We need a guided air cylinder's housing: 50 mm piston, 12 bar proof, 1,500 a year. Datum: piston axis, rear face, z forwards.

- Piston: 20 mm long, 50 mm stroke, seal lips 50.6 mm free. Covers stop it 13 mm inside each end.
- Covers: 51.7 mm flange, 4.5 to 5.8 mm deep, behind a 52 x 2 circlip; 51.1 mm rim to 10.7 mm, O-ring 51.8 mm free.
- Two 20 mm rods run through, each in two 28 x 30 ball bushings from the front: x ±52, y 4.5.
- G1/4 ports for 12 mm studs, 13 mm from each end: -y face, x -50.5; -x side, y -23.
- Wide-face fixings, M8 through or M10: x ±31.5, z 25.5 and 73.5.
- Rear M8: x ±66.75, y 24 and -11.
- Side M8, +x: y ±24, z 51 and 81.
- 6 mm T-slot switches: x ±13.75, both wide faces.
- Framing T-nuts: x ±46.5, +y face.

Covers, piston and stroke add up to 13 + 20 + 50 + 13 = 96 mm of length. The switch grooves run the whole way, so I extrude the section in 6063-T6, then machine, hone and anodise it. Its 47 mm void leaves 1.5 mm a side for the piston bore.

From each end the bore steps from 52 to 51.2 to 50 mm over 20° ramps. The cover's O-ring clears the circlip groove, and the piston's lips clear the air passage.

The bushings press in against a 3 mm land, left at the 25 mm of the extruded void. The wide-face fixings are 8.5 mm holes, which pass M8 and are tapped M10 from one face. They leave 2.25 mm to the piston bore, where 12 bar causes about 13 MPa.

One 4.5 mm drilling per end starts in the side port, crosses the face port and enters the bore just inboard of the cover's rim.

The part in build123d (millimetres):

```python
"""Body. The origin is on the piston's axis, in the rear face."""

from math import radians, tan
from build123d import *

BORE = 50
M8 = (8, 1.25, 6.8)
M10 = (10, 1.5, 8.5)
G14 = (13.157, 1.337, 11.8)  # G1/4, ISO 228-1
TAP_LEAD, BOTTOMING_LEAD = 2.5, 1.5  # pitches of unfinished thread at a tap's tip; every thread length below is full thread
DRILL_POINT = 140
MOUTH = 0.2  # countersink beyond a hole's diameter, a side
LEAD_IN = 0.5
EDGE = 0.3
REAM_STOCK = 0.2
BODY_W, BODY_T, BODY_L = 148, 64, 96
RIB_Y = 31.5  # the middle of both wide faces lies under the mounting faces
CHANNEL_Y = 24
RIB_TIP_X, RIB_ROOT_X = 19.3, 21
PORT_BLOCK_X = 40.5
RAMP_ROOT_X, RAMP_TIP_X = 43, 50.5
RELIEF_X = 23
PAD_X, PAD_STEP = 56, 0.2  # the slot face bears on the pads beside its T-slots
SENSOR_X = 13.75  # grooves for 6 mm T-slot proximity switches
SENSOR_MOUTH, SENSOR_W, SENSOR_DEPTH, SENSOR_LIP = 5.2, 7, 5, 1.4
TSLOT_X = 46.5  # slots for the T-nuts of 8 mm aluminium framing
TSLOT_MOUTH, TSLOT_W, TSLOT_DEPTH, TSLOT_LIP, TSLOT_WALL = 8.4, 17, 9, 2.2, 4.8
NOTCH_W, NOTCH_DEPTH, NOTCH_FLOOR = 7, 2.2, 2.6
NOTCH_BACK_Y, NOTCH_FRONT_Y = 15.3, -14
BORE_VOID_D = 47  # cleans up with the die's mandrel 1 mm off centre
GUIDE_X, GUIDE_Y = 52, 4.5
GUIDE_LAND_D, GUIDE_LAND_L = 25, 3
SEAT_D = 52
SEAT_DEPTH = 5.5
END_BORE_D, END_BORE_DEPTH = 51.2, 15.3  # takes the cover's rim and the passage's mouth, and is wider than the piston seals' lips
SEAL_RAMP = 20  # degrees, from the seat to the end bore and from there to the piston bore
CLIP_LAND = 2.5
CLIP_GROOVE_D, CLIP_GROOVE_W = 55, 2.15  # DIN 472, 52 x 2
PORT_FROM_END = 13
FACE_PORT_X, SIDE_PORT_Y = -50.5, -23
PORT_THREAD_L, PORT_DEPTH = 12, 16  # for the 12 mm studs of ISO 1179
PASSAGE_D, PASSAGE_Y, PASSAGE_L = 4.5, -19.5, 60
VENT_D, VENT_Z = 4, 4.5
MOUNT_X, MOUNT_FROM_FRONT, MOUNT_PITCH = 31.5, 22.5, 48
MOUNT_THREAD_L = 20
CORNER_X = 66.75
REAR_THREAD_YS = (24, -11)
REAR_THREAD_L, REAR_DRILL_L = 14, 20
SIDE_FROM_FRONT, SIDE_PITCH, SIDE_DRILL_L = 15, 30, 23
SIDE_THREAD_Y, SIDE_THREAD_L = 24, 14
DOWEL_D, DOWEL_L, REAR_DOWEL_X = 5, 4, 33  # H7, for ISO 2338 pins
BUSHING_D = 28
BUSHING_L = 30
GUIDES = [(side * GUIDE_X, GUIDE_Y) for side in (-1, 1)]
PORT_ZS = (PORT_FROM_END, BODY_L - PORT_FROM_END)
MOUNT_ZS = (BODY_L - MOUNT_FROM_FRONT - MOUNT_PITCH, BODY_L - MOUNT_FROM_FRONT)
MOUNTS = [(side * MOUNT_X, z) for side in (-1, 1) for z in MOUNT_ZS]
SLOT_DOWELS = [(side * MOUNT_X, sum(MOUNT_ZS) / 2) for side in (-1, 1)]
REAR_THREADS = [(side * CORNER_X, y) for side in (-1, 1) for y in REAR_THREAD_YS]
REAR_DOWELS = [(side * REAR_DOWEL_X, 0) for side in (-1, 1)]
SIDE_THREADS = [(side * SIDE_THREAD_Y, BODY_L - SIDE_FROM_FRONT - k * SIDE_PITCH) for side in (-1, 1) for k in (0, 1)]


def point_length(d, angle=DRILL_POINT):
    return d / 2 / tan(radians(angle / 2))


def ramp_length(wide, narrow, angle=SEAL_RAMP):
    """Of the slope between two diameters."""
    return (wide - narrow) / 2 / tan(radians(angle))


def tap_depth(thread, length):
    """How far the tap's tip goes for this length of full thread. The ports take a bottoming tap."""
    return round(length + (BOTTOMING_LEAD if thread == G14 else TAP_LEAD) * thread[1], 1)


def half_section(*corners):
    """Half the section of a round piece, from corners (diameter, z)."""
    with BuildSketch(Plane.XZ) as section:
        with BuildLine():
            Polyline([(d / 2, z) for d, z in corners], close=True)
        make_face()
    return section.sketch


def hole(*steps, mouth=MOUTH, flat=False):
    """A stepped hole, from (diameter, depth) pairs, that goes down from z = 0. It has a countersink and the drill's point."""
    first, (last, bottom) = steps[0][0], steps[-1]
    corners, top = [(0, 0)] + [(first + 2 * mouth, 0)] * bool(mouth), mouth
    for d, depth in steps:
        corners += [(d, -top), (d, -depth)]
        top = depth
    with BuildPart() as cutter:
        revolve(half_section(*corners, (0, -bottom - (0 if flat else point_length(last)))), Axis.Z)
    return cutter.part


def tapped_hole(thread, length, drilled, flat=False):
    return hole((thread[0], tap_depth(thread, length)), (thread[2], drilled), flat=flat)


def dowel_hole():
    return hole((DOWEL_D, DOWEL_L), (DOWEL_D - REAM_STOCK, DOWEL_L + 1))


def facing(way, points):
    """Places on a face that looks this way."""
    return [Plane(origin=point, z_dir=way).location for point in points]


def sensor_groove(x, side):
    """Corners (x, y, radius) of a sensor groove in the label face (side -1) or the slot face (side 1)."""
    half = [(SENSOR_MOUTH, 0, 0.4), (SENSOR_MOUTH, SENSOR_LIP, 0.4), (SENSOR_W, SENSOR_LIP, 0.4), (SENSOR_W, SENSOR_DEPTH, 0.5)]
    return [(x + hand * side * w / 2, side * (RIB_Y - depth), r) for hand in (1, -1) for w, depth, r in half[::hand]]


def t_slot(x):
    half = [(TSLOT_MOUTH, 0, 0.8), (TSLOT_MOUTH, TSLOT_LIP, 0.4), (TSLOT_W, TSLOT_LIP, 0.6), (TSLOT_W, TSLOT_WALL, 1), (TSLOT_MOUTH, TSLOT_DEPTH, 1)]
    return [(x + hand * w / 2, BODY_T / 2 - depth, r) for hand in (1, -1) for w, depth, r in half[::hand]]


def vee_notch(y):
    return [(BODY_W / 2, y - NOTCH_W / 2, 1), (BODY_W / 2 - NOTCH_DEPTH, y, 1.5), (BODY_W / 2, y + NOTCH_W / 2, 1)]


def body_corners():
    """The extrusion's outline, anticlockwise, as (x, y, radius)."""
    x, y = BODY_W / 2, BODY_T / 2
    label_face = [(-x, -y, 0.8), (-PORT_BLOCK_X, -y, 0.5), (-PORT_BLOCK_X, -CHANNEL_Y, 1), (-RIB_ROOT_X, -CHANNEL_Y, 2), (-RIB_TIP_X, -RIB_Y, 0.5),
                  *sensor_groove(-SENSOR_X, -1), *sensor_groove(SENSOR_X, -1),
                  (RIB_TIP_X, -RIB_Y, 0.5), (RIB_ROOT_X, -CHANNEL_Y, 2), (RAMP_ROOT_X, -CHANNEL_Y, 4), (RAMP_TIP_X, -y, 4)]
    mounting_side = [(x, -y, 2.5), *vee_notch(NOTCH_FRONT_Y), *vee_notch(NOTCH_BACK_Y)]
    step = y - RIB_Y
    shoulder = [(x, y - PAD_STEP, 1), (PAD_X + step, y - PAD_STEP, 0.5), (PAD_X, y, 0.5)]
    slot_face = [*shoulder, *t_slot(TSLOT_X), (RELIEF_X + step, y, 0.5), (RELIEF_X, RIB_Y, 0.5),
                 *sensor_groove(SENSOR_X, 1), *sensor_groove(-SENSOR_X, 1),
                 (-RELIEF_X, RIB_Y, 0.5), (-RELIEF_X - step, y, 0.5), *t_slot(-TSLOT_X), *[(-u, v, r) for u, v, r in reversed(shoulder)]]
    port_side = [(-x, NOTCH_BACK_Y + NOTCH_W / 2, 0.5), (NOTCH_DEPTH - x, NOTCH_BACK_Y + NOTCH_FLOOR / 2, 1.5),
                 (NOTCH_DEPTH - x, NOTCH_BACK_Y - NOTCH_FLOOR / 2, 1.5), (-x, NOTCH_BACK_Y - NOTCH_W / 2, 0.5)]
    return label_face + mounting_side + slot_face + port_side


def body_profile():
    """The section as it leaves the die, with its three voids."""
    corners = body_corners()
    with BuildSketch() as profile:
        with BuildLine():
            Polyline([(x, y) for x, y, _ in corners], close=True)
        make_face()
        for radius in sorted({r for _, _, r in corners}):
            fillet([profile.vertices().sort_by_distance((x, y, 0))[0] for x, y, r in corners if r == radius], radius)
        Circle(BORE_VOID_D / 2, mode=Mode.SUBTRACT)
        with Locations(GUIDES):
            Circle(GUIDE_LAND_D / 2, mode=Mode.SUBTRACT)
    return profile.sketch


x, y = BODY_W / 2, BODY_T / 2
groove_end = CLIP_LAND + CLIP_GROOVE_W
seat = [(0, 0), (SEAT_D + 2 * EDGE, 0), (SEAT_D, EDGE), (SEAT_D, CLIP_LAND), (CLIP_GROOVE_D, CLIP_LAND), (CLIP_GROOVE_D, groove_end),
        (SEAT_D, groove_end), (SEAT_D, SEAT_DEPTH), (END_BORE_D, SEAT_DEPTH + ramp_length(SEAT_D, END_BORE_D)),
        (END_BORE_D, END_BORE_DEPTH), (BORE, END_BORE_DEPTH + ramp_length(END_BORE_D, BORE))]
with BuildPart() as body:
    extrude(body_profile(), BODY_L)
    # Piston bore; at each end a circlip groove, a cover seat and an end bore, with a ramp for the seals at each step
    revolve(half_section(*seat, *[(d, BODY_L - z) for d, z in reversed(seat)]), Axis.Z, mode=Mode.SUBTRACT)
    # Bushing seats from the front, reliefs from the rear
    with Locations([(*at, BODY_L) for at in GUIDES]):
        add(hole((BUSHING_D, 2 * BUSHING_L), mouth=EDGE, flat=True), mode=Mode.SUBTRACT)
    with Locations(facing((0, 0, -1), GUIDES)):
        add(hole((BUSHING_D, BODY_L - 2 * BUSHING_L - GUIDE_LAND_L), mouth=EDGE, flat=True), mode=Mode.SUBTRACT)
    # Rear mounting
    with Locations(facing((0, 0, -1), REAR_THREADS)):
        add(tapped_hole(M8, REAR_THREAD_L, REAR_DRILL_L), mode=Mode.SUBTRACT)
    with Locations(facing((0, 0, -1), REAR_DOWELS)):
        add(dowel_hole(), mode=Mode.SUBTRACT)
    # Through holes, tapped from the slot face
    with Locations(facing((0, -1, 0), [(at, -CHANNEL_Y, z) for at, z in MOUNTS])):
        add(hole((M10[2], BODY_T), mouth=LEAD_IN), mode=Mode.SUBTRACT)
    with Locations(facing((0, 1, 0), [(at, y, z) for at, z in MOUNTS])):
        add(hole((M10[0], tap_depth(M10, MOUNT_THREAD_L)), flat=True), mode=Mode.SUBTRACT)
    with Locations(facing((0, 1, 0), [(at, y, z) for at, z in SLOT_DOWELS])):
        add(dowel_hole(), mode=Mode.SUBTRACT)
    # Side mounting; the drill points of the back pair open into the T-slot
    with Locations(facing((1, 0, 0), [(x, at, z) for at, z in SIDE_THREADS])):
        add(tapped_hole(M8, SIDE_THREAD_L, SIDE_DRILL_L), mode=Mode.SUBTRACT)
    # G1/4 ports, and the passages that join them to the end bores
    with Locations(facing((0, -1, 0), [(FACE_PORT_X, -y, z) for z in PORT_ZS]) + facing((-1, 0, 0), [(-x, SIDE_PORT_Y, z) for z in PORT_ZS])):
        add(tapped_hole(G14, PORT_THREAD_L, PORT_DEPTH, flat=True), mode=Mode.SUBTRACT)
    with Locations(facing((-1, 0, 0), [(-x, PASSAGE_Y, z) for z in PORT_ZS])):
        add(hole((PASSAGE_D, PASSAGE_L), mouth=0), mode=Mode.SUBTRACT)
    # Vents of the guide bores
    for side in (-1, 1):
        with Locations(facing((side, 0, 0), [(side * x, GUIDE_Y, VENT_Z)])):
            add(hole((VENT_D, x - GUIDE_X), mouth=0), mode=Mode.SUBTRACT)

result = body.part
```
